This flap shuts a drain window in the tail of a pool cleaning robot while the pump sucks, and lets the water out when the robot is lifted. The tail is a cylinder of 72 mm radius; its axis lies 69.4 mm ahead of the flap's pivot axis and 15 mm above it. The window is 95 mm wide and reaches from 12.5 to 31 mm below the pivot axis. On each side, from the flap's middle, the hull offers an open slot 4.3 mm high for a pivot, between 33.9 and 38.3 mm; then comes a roller with a 4.2 mm bore, up to 47.3 mm; the room ends at 51 mm. Its wall lies 8 mm ahead of the pivot axis, and its roof 7.8 mm above it. The flap swings 40 degrees and must then stop by itself. Suction is 0.02 bar, and at the pool's edge each roller may take 30 N. It works in chlorinated water; 40,000 a year.

Suction on the window is only 95 x 18.5 mm x 0.002 N/mm² = 3.5 N, so for the plate alone a thin ABS moulding would do. The plate is curved to 72.1 mm inside and lies closely on the tail. It is 2.3 mm thick, with raised pads 2 mm high, and laps the window by about 3 mm at the ends and more above and below.

An ear at each end rises to the pivot axis. The pivots are moulded on, 4 mm across, and point inward from the ears: each carries its roller first and then lies 4 mm deep in the hull's slot. No separate pin is needed.

The roller's load sets the pivot: 30 N x 6.7 mm on a 4 mm round is about 32 MPa, close to what ABS stands. ABS yields at about 40 MPa, and this load returns at every lift, on a sharp root: that is too little margin. So the flap is moulded in acetal, which yields at about 65 MPa, a factor of two, and the mould is cut for acetal's shrinkage. The root of each pivot flares over the 0.4 mm beside the roller, which blunts the corner. The rollers are acetal too, but they turn only at the pool's edge, so the like pair wears little.

The heel of each ear lands on the hull at 40 degrees and stops the flap. An ear that only rounds the pivot then reaches 3.3 mm ahead of the pivot axis, 4.7 mm short of the wall, and the flap swings on. So each heel grows forward and up to a flat that runs, with the flap shut, from 4.3 mm ahead of the axis and 7.3 mm above it to 5.9 mm ahead and 5.4 mm above; at 40 degrees this flat meets the wall. Shut, the heel clears the roof by 0.5 mm. Its upper edge swings 8.5 mm from the axis, so it can't slip past the wall; 0.2 mm of play at the pivots lets the flap go about 5 degrees further. The mould parts along the inner edge of the plate and the front of the heels, from where their edges taper outward, and through the pivots.

The part in build123d (millimetres):

```python
"""Drain flap. About its pivots, shut. It lies on the tail, and its two ears carry the tail rollers."""

import math
from build123d import *

DRAFT = 1
DEEP_DRAFT = 0.55
MODULE = 1.75
WHEEL_TEETH, DRIVE_TEETH = 88, 24
TYRE_R = AXLE_Z = 85
AXLE_Y = MODULE * (WHEEL_TEETH + DRIVE_TEETH) / 2
FLAP_Y = 167.4
FLAP_Z = 70
PIN_D = 4
TAIL_R = 72
TAIL_ROLLER_W = 8.6
TAIL_ROLLER_X = 43
FLAP_HALF = 50.5
FLAP_TOP = 62
FLAP_FOOT = 33
KEEPER_X = 30.5
RIGHT = (1, 0, 0)
LEFT = (-1, 0, 0)
BACK = (0, 1, 0)


def slope(angle):
    return math.tan(math.radians(angle))


def pair(*solids):
    """The solids and their mirror images on the other side."""
    return [*solids, *(s.mirror(Plane.YZ) for s in solids)]


def peg(at, way, d, length, draft=DRAFT):
    """A round pin, d across where it starts, that narrows along its way; a negative draft widens it."""
    plane = Plane(at, z_dir=way)
    return Solid.make_cone(d / 2, d / 2 - length * slope(draft), length, plane) if draft else Solid.make_cylinder(d / 2, length, plane)


def frame(x0, x1, y0, y1, z, r=0):
    """A rectangle at height z, with corners of radius r."""
    wire = Wire.make_polygon([(x0, y0, z), (x1, y0, z), (x1, y1, z), (x0, y1, z)])
    return Face(wire).fillet_2d(r, wire.vertices()).outer_wire() if r else wire


def block(x0, x1, y0, y1, z0, z1, r=0, draft=DRAFT):
    """A box that has the given plan at z0, and narrows toward z1; a negative draft widens it."""
    k = abs(z1 - z0) * slope(draft)
    return Solid.make_loft([frame(x0, x1, y0, y1, z0, r), frame(x0 + k, x1 - k, y0 + k, y1 - k, z1, r and max(r - k, 0.2))], ruled=True)


def along_x(points, x0, x1):
    """A prism from x0 to x1, of a polygon given in y and z."""
    return Solid.extrude(Face(Wire.make_polygon([(x0, y, z) for y, z in points])), (x1 - x0, 0, 0))


def barrel(y, z, r, half=220):
    return peg((-half, y, z), RIGHT, 2 * r, 2 * half, 0)


FROM_BEHIND = Plane((0, 0, 0), x_dir=LEFT, z_dir=BACK)  # its y is up

y, z = AXLE_Y - FLAP_Y, AXLE_Z - FLAP_Z
top, foot, ear = FLAP_TOP - FLAP_Z, FLAP_FOOT - FLAP_Z, TAIL_ROLLER_X + TAIL_ROLLER_W / 2 + 0.3
face = lambda x0, x1, z0, z1, draft: FROM_BEHIND * block(x0, x1, z0, z1, -25, 12, draft=draft)
with BuildPart() as flap:
    add(barrel(y, z, TAIL_R + 2.4) & face(-FLAP_HALF, FLAP_HALF, foot, top, DEEP_DRAFT))
    pads = [face(x - 6.5, x + 6.5, foot + 2, top - 1.2, 2) for x in (-28.5, -9.5, 9.5, 28.5)] + pair(face(37.5, FLAP_HALF - 1, foot + 2, top - 2, 2))
    add([p & barrel(y, z, TAIL_R + 4.4) for p in pads])
    add(barrel(y, z, TAIL_R + 0.1), mode=Mode.SUBTRACT)
    # The ears and their pivots, for whose load the flap is acetal; their roots flare. The flat on the heel of each ear lands on the hull at 40 degrees.
    add(pair(along_x([(-2.6, 2), (-2.6, -3), (-1.8, -12), (2.6, -11.8), (4, -3), (3.4, 3), (-4.3, 7.3), (-5.9, 5.4)], 0, 60) & FROM_BEHIND * block(-FLAP_HALF, 0.05 - ear, -20, 20, -6.5, 5),
             peg((ear + 1, 0, 0), LEFT, PIN_D, ear + 1 - KEEPER_X - 3.8, 0), peg((ear + 0.2, 0, 0), LEFT, PIN_D + 1, 0.7, 45)))

result = flap.part
```
